This ring holds the removable foam cup of an aquarium skimmer down on its seal; 1,000 are needed a year, for use in salt spray. It sits on a PVC holder 126 mm across, in a round seat 119.4 mm wide and 2 mm deep, whose floor is the datum and also the cup's seal face. The cup's collar is 100 mm across, with three lugs reaching 112 mm that lie from 3.5 to 6.5 mm above the datum; seated, their centrelines run from 0 to 20, 120 to 134 and 240 to 254 degrees, with ends of 6 mm radius, and the cup must lift out after a 25 degree anticlockwise twist, go in one way only, and be held against the seal's upward push of 35 N.

The ring has to let three lugs down, then catch them from above. I rout it from 10 mm PVC sheet, which cements to the holder and stands salt water. A 119 mm spigot, 2 mm deep, centres it in the seat.

The bore is 101 mm. Three notches, turned 25 degrees from the seated lugs, go right through with 0.5 mm of play. One is longer, so the cup enters one way only. A 1.5 mm chamfer round the top opening guides it in.

From the notches, pockets 6.5 mm high run back to the seated position, and their ends stop the twist. They are open below, so a plain cutter reaches them from underneath.

That leaves lips 3.5 mm thick. Each takes 12 N at up to 6 mm from its root over about 21 mm of width, which is under 2 MPa.

The model, in OpenSCAD:

```openscad
// Bayonet ring. z = 0 lies on the seal face.

$fn = 180;

PLATE = 10;
EDGE = 1; // chamfer on sheet
SEAT = 2;
RING_D = 126;
RING_SPIGOT_D = 119; // the spigot centres the ring in the holder
BAYONET_REACH = 6;
BAYONET_H = 3;
BAYONET_PLAY = 0.5;
TWIST = 25;
RING_FUNNEL = 1.5;
CUP_LUGS = [[0, 20], [120, 134], [240, 254]]; // from nose to tail, in degrees; the long one lets the cup in one way only
COLLAR_D = 100;
COLLAR_GAP = 0.5;
PILOT_L = 3;
eps = 0.01;

// The point at this radius and angle in degrees.
function polar(radius, angle) = radius * [cos(angle), sin(angle)];

// Points along an arc, without its last one, where the next arc starts.
function arc(centre, radius, start, stop) =
    let (steps = ceil(abs(stop - start) * $fn / 360))
    [for (i = [0 : steps - 1]) centre + polar(radius, start + (stop - start) * i / steps)];

// The outline of a disc with round-ended lugs; with play, the room that they need between those turns.
// flare moves the whole outline outwards.
function bayonet(d, reach, lugs, turns = [0], play = 0, flare = 0) =
    let (
        r = d / 2,
        disc = r + play + flare,
        end = reach + play + flare,
        root = 0.4 * reach - flare,

        // the root fillet touches the disc and the round end of the lug
        on_disc = acos((pow(r, 2) + pow(disc + root, 2) - pow(end + root, 2)) / (2 * r * (disc + root))),
        fillet = polar(disc + root, on_disc),
        on_end = atan2(fillet.y, fillet.x - r),

        spans = [for (lug = lugs) [min(lug) + min(turns), max(lug) + max(turns)]]
    )
    [
        for (i = [0 : len(spans) - 1])
            let (
                start = spans[i][0],
                stop = spans[i][1],
                last = i == 0 ? spans[len(spans) - 1][1] - 360 : spans[i - 1][1]
            )
            each concat(
                arc([0, 0], disc, last + on_disc, start - on_disc),
                arc(polar(disc + root, start - on_disc), root, start - on_disc + 180, start - on_end + 180),
                arc(polar(r, start), end, start - on_end, start),
                arc([0, 0], r + end, start, stop),
                arc(polar(r, stop), end, stop, stop + on_end),
                arc(polar(disc + root, stop + on_disc), root, stop + on_end + 180, stop + on_disc + 180)
            )
    ];

// The room for the cup's lugs, through layers of [z, flare] from the bottom up.
module cup_room(turns, layers) {
    outlines = [
        for (layer = layers)
            bayonet(COLLAR_D, BAYONET_REACH, CUP_LUGS, turns, BAYONET_PLAY, layer[1])
    ];
    n = len(outlines[0]);
    top = len(layers) - 1;

    polyhedron(
        points = [for (k = [0 : top]) for (p = outlines[k]) [p.x, p.y, layers[k][0]]],
        faces = concat(
            [[for (i = [0 : n - 1]) i]],
            [
                for (k = [0 : top - 1]) for (i = [0 : n - 1])
                    let (j = (i + 1) % n)
                    [k * n + i, (k + 1) * n + i, (k + 1) * n + j, k * n + j]
            ],
            [[for (i = [n - 1 : -1 : 0]) top * n + i]]
        ),
        convexity = 8
    );
}

module entry() {
    cup_room([TWIST], [
        [-eps, 0],
        [PLATE - RING_FUNNEL, 0],
        [PLATE + eps, RING_FUNNEL + eps] // leads the pilot and the lugs in
    ]);
}

module track() {
    cup_room([0, TWIST], [
        [-eps, 0],
        [COLLAR_GAP + PILOT_L + BAYONET_H, 0]
    ]);
}

module blank() {
    rotate_extrude()
        polygon([
            [0, 0],
            [RING_SPIGOT_D / 2, 0],
            [RING_SPIGOT_D / 2, SEAT],
            [RING_D / 2, SEAT],
            [RING_D / 2, PLATE - EDGE / 2],
            [RING_D / 2 - EDGE / 2, PLATE],
            [0, PLATE]
        ]);
}

difference() {
    blank();
    entry();
    track();
}
```
